This part joins a robot's first shoulder joint to its second, whose axis crosses it at a right angle. The crossing point is the datum.

- First joint's hub: a 42 mm spigot, 23 mm long, whose flange stands 65 mm from the second axis. Four radial M4 threads at 54 mm, at 45°. Leads come through its 30 mm bore.
- Second drive: 70 mm across. It mounts by its front ring, whose face lies at +25 mm on the second axis; eight M3 threads on a 63.5 mm circle, the first at 22.5° from the hub. Its turning part is 56 mm across and points to +. Its rear end is at −30.5 mm. A flat on its hub side, 3.5 mm deep from +4.5 mm to the rear, lets the leads past.
- Rear cap: 70 mm spigot, seat at −31.5 mm, four M2 screws on a 74 mm circle at 45°.
- The arm's yoke swings round it: inner faces at ±36 mm, and a crosspiece 42 mm from the axis. Its shell has a slot 71 mm wide, with a round end, to pass the neck.
- Loads: 42 N m twist and about 45 N m bending at the hub.
- 120 a year.

Two bores at right angles set the form: a barrel round the second drive and a neck over the hub. I mill both from one block of 6061-T6, so no joint between them can slip.

The barrel is 78 mm outside, which leaves 4 mm of wall for the cap's M2 threads and 3 mm to the yoke's crosspiece. Its front stops at 35 mm, 1 mm short of the cheek. The drive slides in from the back against a 3 mm lip with a 56.6 mm opening, and eight M3 screws hold it from the front.

The neck is 62 mm outside with a 42 mm socket. Bending gives 45,000 / 18,500 = 2.4 MPa in its plain ring, against a yield of about 240 MPa, so strength is ample. Four countersunk M4 screws carry the twist: 42 / 0.021 = 2,000 N, or 500 N each.

A 30 mm passage leads from the socket into the barrel for the leads. A flat-sided pad with 9 mm fillets blends neck and barrel.

The model, in CadQuery:

```python
"""Shoulder carrier."""

import math
import cadquery as cq

SHOULDER_X = 192
PITCH = {2: 0.4}
CLEARANCE = {3: 3.4, 4: 4.5}
SUNK_HEAD = 2.24  # ISO 10642, times the thread
PILOT_DEPTH = 1.5

# M70 module
D, RACE, MOUNT_CIRCLE, SCREW, COUNT = 70, 56, 63.5, 3, 8
FLANGE_T, SPLINE_T, LIP = 4.5, 7.5, 3

J1_FACE = 117
HUB_FLANGE = 10
HUB_SPIGOT = 42
HUB_END = 33
HUB_BORE = 30
CAP_T = 1.5
BARREL_SHORT = 4.5
FACE, BARREL = 36, 78
SHOULDER_NECK, SHOULDER_PAD, NECK_SCREW_X = 62, 39.2, 54


def turned(corners):
    """Half a turned section, revolved about Z: corners (radius, z)."""
    return cq.Workplane("XZ").polyline(corners).close().revolve(360, (0, 0, 0), (0, 1, 0))


def flush(d, screw):
    """The diameter on which a countersunk head lies when its rim is just below a round face."""
    return math.floor(10 * math.sqrt(d ** 2 - (SUNK_HEAD * screw) ** 2) - 0.2) / 10


back, front = BARREL_SHORT - FACE, FACE - 1
height = front - back
half = SHOULDER_NECK / 2 + 0.5
end = SHOULDER_X - J1_FACE - HUB_FLANGE

# barrel with pad
pad = cq.Workplane("XY", origin=(0, 0, back)).rect(SHOULDER_PAD, 2 * half).extrude(height).translate((SHOULDER_PAD / 2, 0, 0))
carrier = (
    cq.Workplane("XY", origin=(0, 0, back))
    .circle(BARREL / 2)
    .extrude(height)
    .union(pad)
    .edges("|Z")
    .edges("<X")
    .fillet(9)
)

# the corners pass the shell
corners = (
    cq.Workplane("XY", origin=(0, 0, FACE - 3))
    .pushPoints([(SHOULDER_PAD + 2, way * (SHOULDER_NECK / 2 + 2.5)) for way in (1, -1)])
    .circle(8)
    .extrude(2)
)
carrier = carrier.cut(corners)

carrier = carrier.union(cq.Workplane("YZ").circle(SHOULDER_NECK / 2).extrude(end))

# The module slides in from the back, up to the lip that it is screwed to
r, lip = D / 2, RACE / 2 + 0.3
mount = FACE + PILOT_DEPTH - FLANGE_T - SPLINE_T - 0.5
carrier = carrier.cut(turned([
    (0, back), (r + 0.3, back), (r, back + 0.3), (r, mount), (lip, mount),
    (lip, mount + LIP), (r + 0.2, mount + LIP), (r + 0.2, front), (0, front),
]))
carrier = carrier.cut(
    cq.Workplane("XY", origin=(0, 0, mount))
    .polarArray(MOUNT_CIRCLE / 2, 180 / COUNT, 360, COUNT)
    .circle(CLEARANCE[SCREW] / 2)
    .extrude(LIP + 0.5)
)

# blind threads for the idler cap
depth = round(6 - CAP_T + 1.6 * PITCH[2], 1)
deep = depth + round(1.7 * PITCH[2], 1)
core = (2 - PITCH[2]) / 2
thread = turned([
    (0, -0.5), (1, -0.5), (1, depth), (core, depth), (core, deep), (0, deep + 0.36 * core),
]).translate((max(BARREL - 4, D + 3.4) / 2, 0, back))
for angle in (45, 135, 225, 315):
    carrier = carrier.cut(thread.rotate((0, 0, 0), (0, 0, 1), angle))

# neck bore
socket, passage = HUB_SPIGOT / 2, HUB_BORE / 2
shoulder = end - (HUB_END - HUB_FLANGE + 0.3)
carrier = carrier.cut(
    cq.Workplane("XY")
    .polyline([
        (end, 0), (end, socket + 0.4), (end - 0.4, socket), (shoulder, socket),
        (shoulder, passage), (20, passage), (20, 0),
    ])
    .close()
    .revolve(360, (0, 0, 0), (1, 0, 0))
)

# countersunk neck screws
hole, head = CLEARANCE[4] / 2, SUNK_HEAD * 4 / 2
depth = (SHOULDER_NECK - HUB_SPIGOT) / 2 + 0.5
screw = turned([
    (0, 0.5), (head, 0.5), (head, 0), (hole, hole - head), (hole, -depth), (0, -depth),
]).translate((NECK_SCREW_X, 0, flush(SHOULDER_NECK, 4) / 2))
for angle in (45, 135, 225, 315):
    carrier = carrier.cut(screw.rotate((0, 0, 0), (1, 0, 0), angle))

result = carrier
```
